- Carries the motor that rolls a robot's forearm, and steadies the hollow shaft which it drives by belt.
- Datum: shaft axis and the housing's seat face; the belt runs on the far side, and only that side can be reached.
- Housing: four M5 threads at x = ±44, y = ±48 mm.
- Motor, on the seat side at x = -70.2 mm: 50 mm spigot, four M4 screws on a 70 mm circle. It must slide 3 mm along x for belt tension. Nuts behind its flange are provided.
- Shaft bearing: 40 × 52 × 7 mm, outer ring free to slide.
- A standing guard tube, 55 mm outside and 53 inside, fits round the shaft on the seat side.
- Also: two M4 threads at (29, ±29) for a cable guide, and two earth screws.
- Room: a 150 mm bore with a side pocket 72 mm wide, reaching x = -109.
- Leads pass the plate inside the bore: six, 6 mm thick, at x = 43 and 55, y = -1 to -27; five more, up to 8 mm thick, within 20 mm of x = 0, beyond y = ±41.
- Motor torque 3.7 N m at peak. 300 a year.

Motor and shaft bearing belong in one piece, so that the belt's pull closes on itself and the centres stay true. I mill it from 6061 plate: the seats need accuracy, and the loads are light.

The thickness is a sum. The guard tube sinks 3 mm into the seat side and the bearing takes 7 mm behind it, so 10 mm. The guard's seat is the wider at 55.2 mm, and its tube passes over the bearing. The bearing's seat has 0.03 mm of play, so its ring can slide.

The same 10 mm lets the motor's screws be worked from the belt side. Their heads and washers, 4.8 mm high, sit in slots 5 mm deep under the belt, with 5 mm of metal left. These slots and the one for the spigot run along x and give the 3 mm of travel. The outline follows the pocket round the motor, and the bore at the housing's four screws. Between these it is cut back, to x = 34 and y = ±36, so that the leads can pass.

The model, in build123d:

```python
"""Roll motor plate."""

import math
from build123d import *

SLIDE = 0.03  # play of a bearing ring that slides in its seat
LEAD = 0.6  # lead-in chamfer of seats and spigots
PITCH = {3: 0.5, 4: 0.7, 5: 0.8, 6: 1, 8: 1.25, 10: 1.5, 12: 1.75, 16: 2}
TAP_DRILL = {3: 2.5, 4: 3.3, 5: 4.2, 6: 5, 8: 6.8, 10: 8.5, 12: 10.2, 16: 14}
CLEAR = {3: 3.4, 4: 4.5, 5: 5.5, 6: 6.6, 8: 9, 10: 11, 16: 18}
J4_PLATE_T = 10
J4_POSTS = (44, 48)
GUIDE_SCREWS = (29, 29)
PLATE_EARTH_AT = (-33, 36)  # two earth screws on the roll motor plate
GUARD_D = 55
GUARD_SUNK = 3
GUARD_GLUE = 0.2
BELT_PITCH = 5
MOTOR_TEETH, WRIST_TEETH = 24, 30
ROLL_MOTOR_TEETH, ROLL_TEETH = 21, 36  # the belt passes inside the motor's screws, so that a key reaches all four when it is taut
BELTS = {"J4": (57, ROLL_MOTOR_TEETH, ROLL_TEETH), "J5": (90, MOTOR_TEETH, WRIST_TEETH), "J6": (120, MOTOR_TEETH, WRIST_TEETH)}  # teeth: belt, driving, driven
TAKE_UP = 3
ROLL_WASHER = (4.3, 9, 0.8)
ROLL_SCREW_SEAT = 5
SMALL_PCD = 70
SMALL_SPIGOT = 50
BEARINGS = {"6813": (65, 85, 10), "6808": (40, 52, 7), "6908": (40, 62, 12), "6902": (15, 28, 7)}  # bore, outside, width
WAYS = {"+Z": (0, 0, 0), "-Z": (180, 0, 0), "+Y": (-90, 0, 0), "-Y": (90, 0, 0), "+X": (0, 90, 0), "-X": (0, -90, 0)}
CUT = Mode.SUBTRACT


def at(x=0, y=0, z=0, way="+Z", turn=0):
    """A place whose own z points the given way."""
    return Location((x, y, z), WAYS[way]) * Rot(0, 0, turn)


def polar(r, degrees):
    return r * math.cos(math.radians(degrees)), r * math.sin(math.radians(degrees))


def ring(place, pcd, count, start=0):
    return [place * Pos(*polar(pcd / 2, start + 360 * k / count)) for k in range(count)]


def corners(place, x, y):
    return [place * Pos(i * x / 2, j * y / 2) for i in (-1, 1) for j in (-1, 1)]


def up(place, z):
    return place * Pos(0, 0, z)


def spun(profile):
    """A solid of revolution about z from (diameter, z) corners; a third number breaks that corner."""
    points = []
    for before, corner, after in zip([profile[-1], *profile], profile, [*profile[1:], profile[0]]):
        here = Vector(corner[0] / 2, 0, corner[1])
        points += [here + (Vector(p[0] / 2, 0, p[1]) - here).normalized() * corner[2] for p in (before, after)] if len(corner) > 2 else [here]
    return Solid.revolve(Face(Wire.make_polygon(points)), 360, Axis.Z)


class Tapped(BasePartObject):
    """A tapped hole, blind with its tap drill and point unless through; `above` clears an uneven face."""

    def __init__(self, size, depth, through=False, above=0):
        drill, floor = TAP_DRILL[size], depth + 3 * PITCH[size]
        end = [(0, -depth)] if through else [(drill, -depth), (drill, -floor), (0, -floor - 0.18 * drill)]
        super().__init__(spun([(0, above), (size, above), (size, -depth), *end]), mode=CUT)


class Seat(BasePartObject):
    """A bored seat with its lead-in."""

    def __init__(self, d, depth):
        super().__init__(spun([(0, 0), (d + 2 * LEAD, 0), (d, -LEAD), (d, -depth), (0, -depth)]), mode=CUT)


def outline(plane, points, radius=0):
    """A closed outline on a plane; a third number gives a corner its own radius."""
    with BuildSketch(plane) as shape:
        area = sum(a[0] * b[1] - a[1] * b[0] for a, b in zip(points, [*points[1:], points[0]]))
        Polygon(*[p[:2] for p in (points if area > 0 else points[::-1])], align=None)
        for p in points:
            if r := (p[2] if len(p) > 2 else radius):
                fillet(shape.vertices().sort_by_distance((*p[:2], 0))[0], r)
    return shape.sketch


def slot(place, length, width):
    with BuildSketch(Plane(place)) as shape:
        SlotOverall(length, width)
    return shape.sketch


def pitch_radius(teeth):
    return teeth * BELT_PITCH / (2 * math.pi)


def belt_centres(teeth, driving, driven):
    """The centre distance at which a belt of so many teeth lies taut on the motor's pulley and the driven one."""
    big, small, centres = pitch_radius(driven), pitch_radius(driving), teeth * BELT_PITCH / 2
    for _ in range(20):
        a = math.asin((big - small) / centres)
        centres = (teeth * BELT_PITCH - big * (math.pi + 2 * a) - small * (math.pi - 2 * a)) / (2 * math.cos(a))
    return centres


J4_CENTRES, J5_CENTRES, J6_CENTRES = (belt_centres(*teeth) for teeth in BELTS.values())


def small_screws(place):
    return ring(place, SMALL_PCD, 4, 45)


def belt_slots(places, width):
    """Slots in which screws or a spigot slide while a belt is tensioned."""
    return [slot(place, width + TAKE_UP, width) for place in places]


ROLL_MOTOR_SEAT = at(-J4_CENTRES, 0, J4_PLATE_T)
ROLL_SLOTS = [([ROLL_MOTOR_SEAT], SMALL_SPIGOT + 0.2, J4_PLATE_T), (small_screws(ROLL_MOTOR_SEAT), ROLL_WASHER[1] + 1, J4_PLATE_T - ROLL_SCREW_SEAT), (small_screws(ROLL_MOTOR_SEAT), CLEAR[4], J4_PLATE_T)]  # wide, deep
PLATE_EARTHS = [at(PLATE_EARTH_AT[0], j * PLATE_EARTH_AT[1], J4_PLATE_T, turn=20 * j) for j in (1, -1)]
GUIDE_HOLES = [Pos(GUIDE_SCREWS[0], j * GUIDE_SCREWS[1]) for j in (-1, 1)]
GUARD_FLOOR = at(z=GUARD_SUNK, way="-Z")

(x, y), end, bearing = J4_POSTS, -round(J4_CENTRES) - 34, BEARINGS["6808"]
half = [(34, 22, 8), (x + 9, y + 3, 6), (x - 3, y + 9, 6), (20, 36, 8), (-20, 36, 8), (3 - x, y + 9, 6), (-x - 9, y + 3, 6), (-x - 3, 33, 6), (end, 33, 9)]
with BuildPart() as plate:
    extrude(outline(Plane.XY, [*half, *[(a, -b, r) for a, b, r in half[::-1]]]), J4_PLATE_T)
    for places, width, depth in ROLL_SLOTS:
        for way in belt_slots(places, width):
            extrude(way, -depth, mode=CUT)
    with Locations(at(way="-Z")):
        Seat(GUARD_D + GUARD_GLUE, GUARD_SUNK)
    with Locations(GUARD_FLOOR):  # the bearing's outer ring slides in it: the shaft is held lengthwise at its far end
        Seat(bearing[1] + SLIDE, J4_PLATE_T - GUARD_SUNK)
    with Locations(corners(at(), 2 * x, 2 * y)):
        Hole(CLEAR[5] / 2)
    with Locations([up(hole, J4_PLATE_T) for hole in GUIDE_HOLES] + PLATE_EARTHS):
        Tapped(4, J4_PLATE_T, through=True)

result = plate.part
```
